Two flat plates grip the end of a syringe plunger and push a crank screw. The plunger's rib keeps them 1 mm apart at one end only. This part fills the gap at the other end.

- Datum: the back of the plunger's thumb disc, on the plunger's axis, with x away from the syringe.
- The disc occupies x = -1.4 to 0 and is 14 mm across.
- Both plates run from x = -8 to 16 mm and are 22 mm wide.
- An upright M3 screw passes through at x = 10 mm. It travels across the axis, from 5.1 mm on one side to 2 mm on the other.
- A push of up to 50 N goes into that screw; the two 3 mm plates take most of it.
- Used indoors; 3,000 pieces needed yearly.

The job is to keep two plates parallel at a gap of 1 mm, so thickness is what matters. Card comes at 1 mm, costs little, takes wood glue and cuts on a laser. By thickness it carries about a seventh of the push, 50 × 1 / 7 = 7 N.

It starts at x = 0.2 mm, just clear of the thumb disc, and ends flush with the plates at 16 mm. At 22 mm it is as wide as they are, so they are supported out to their edges.

The cross slot is 3.2 mm wide and lets the screw's centre move 5.5 mm to either side, against the 5.1 mm it needs. Beyond the slot 4.4 mm of card remains, and 3.9 mm at either end of it.

The part in build123d (millimetres):

```python
"""Crank shim. Its underside is z = 0, which is 0.5 mm below the plunger's axis."""

from build123d import *

FIT = 0.2  # slot over the disc and rib; also the shim's gap from the disc
PIVOT_D = 3.2
RIB_T = 1
THUMB_D = 14
THUMB_T = 1.4
CRANK_REACH, CRANK_SWING = 10, 11  # thumb disc to crank screw; cross slot
CLAMP_W = 22
CLAMP_BACK = 8
TAIL_BACK = 19.2  # long enough for the rib's slot to run out past the plates' end


def outline(*corners):
    """A face through corners (x, y), or (x, y, radius) where they are rounded; counter-clockwise."""
    with BuildSketch() as face:
        Polygon(*[corner[:2] for corner in corners], align=None)
        for x, y, radius in (corner for corner in corners if len(corner) == 3):
            fillet(face.vertices().sort_by_distance((x, y, 0))[0], radius)
    return face.sketch


def mirrored(*half):
    """Corners below the x axis, from left to right, and their images above it."""
    return [*half, *[(x, -y, *radius) for x, y, *radius in reversed(half)]]


def thumb_slot():
    """Takes a plunger's thumb disc, whose back is at x = 0, and its upright rib."""
    with BuildSketch() as cut:
        with Locations((-THUMB_T / 2, 0)):
            Rectangle(THUMB_T + FIT, THUMB_D + FIT)
        Rectangle(TAIL_BACK + 1, RIB_T + FIT, align=(Align.MAX, Align.CENTER))
    return cut.sketch


def crank_block():
    """The outline of the crank block's three layers."""
    with BuildSketch() as face:
        add(outline(*mirrored((-CLAMP_BACK, -CLAMP_W / 2, 1), (CRANK_REACH + 6, -CLAMP_W / 2, 1))))
        add(thumb_slot(), mode=Mode.SUBTRACT)
        with Locations((CRANK_REACH, 0)):
            SlotCenterToCenter(CRANK_SWING, PIVOT_D, rotation=90, mode=Mode.SUBTRACT)
    return face.sketch


with BuildPart() as shim:
    with BuildSketch():
        add(crank_block())
        with Locations((FIT, 0)):
            Rectangle(2 * CLAMP_BACK, 2 * CLAMP_W, align=(Align.MAX, Align.CENTER), mode=Mode.SUBTRACT)
    extrude(amount=RIB_T)

result = shim.part
```
